To let a delivery cart's screen head be fitted and removed by one person, this part sits in the mast behind the head, shares its weight with a seat plate under the head's floor while it is being fixed, and then holds it. It is welded between two cheeks 176 mm apart inside, and the head's flat back, 1.5 mm thick, lies against it; from a datum 56 mm below the screen's centre, that back has four holes for M5 screws at 65 mm to each side and 13 mm up and down, and two 6.3 mm holes for pins level with the datum at 50 mm to each side. The head weighs about 3.5 kg, people push or pull at the screen's centre with up to 100 N, and 150 are needed a year.

The head needs a flat, threaded face that doesn't give. A 5 mm steel plate, 176 x 48 mm, spans the cheeks and is laser-cut, then tapped and reamed while still flat and easy to hold.

Two 6 mm holes take pressed-in pins. The head slides on to these first, with its floor on the seat plate, which keeps it from tipping forward, so nobody has to carry 3.5 kg while finding the screws.

The four M5 threads use the full 5 mm of thickness. A 100 N pull at the screen's centre acts 56 mm above the plate's middle, 5.6 N m. Over the 26 mm between the screw rows that is 215 N, and with half the direct pull each upper screw carries about 133 N.

These screws stand 23 mm from the welded ends, so the plate sees about 3 N m on a side, or 15 MPa. Its height leaves 8.5 mm of metal beyond the holes of each row.

CAD program (OpenSCAD, mm):

```openscad
// Head mount. Spans the cheeks behind the head, with its welds dressed flush. The origin is level with the screen's centre, 56 mm above the plate's middle; x runs across, y up the screen, and the head's back lies on z = MOUNT_T

$fn = 96;

MAST_W = 180;
MAST_T = 2;
MOUNT_T = 5;
MOUNT_H = 48;
MOUNT_Y = -56;
HEAD_PIN = [6, 12];
HEAD_SCREWS = [for (p = grid(130, 26)) [p.x, MOUNT_Y + p.y]];
HEAD_PINS = [[-50, MOUNT_Y], [50, MOUNT_Y]];
eps = 0.01;

function grid(dx, dy) = [for (x = [-dx / 2, dx / 2], y = [-dy / 2, dy / 2]) [x, y]];

module holes(points, d) {
    for (p = points)
        translate([p.x, p.y, -eps])
            cylinder(d = d, h = MOUNT_T + 2 * eps);
}

module mount() {
    difference() {
        translate([-(MAST_W - 2 * MAST_T) / 2, MOUNT_Y - MOUNT_H / 2, 0])
            cube([MAST_W - 2 * MAST_T, MOUNT_H, MOUNT_T]);
        holes(HEAD_SCREWS, 5);
        holes(HEAD_PINS, HEAD_PIN[0]);
    }
}

mount();
```
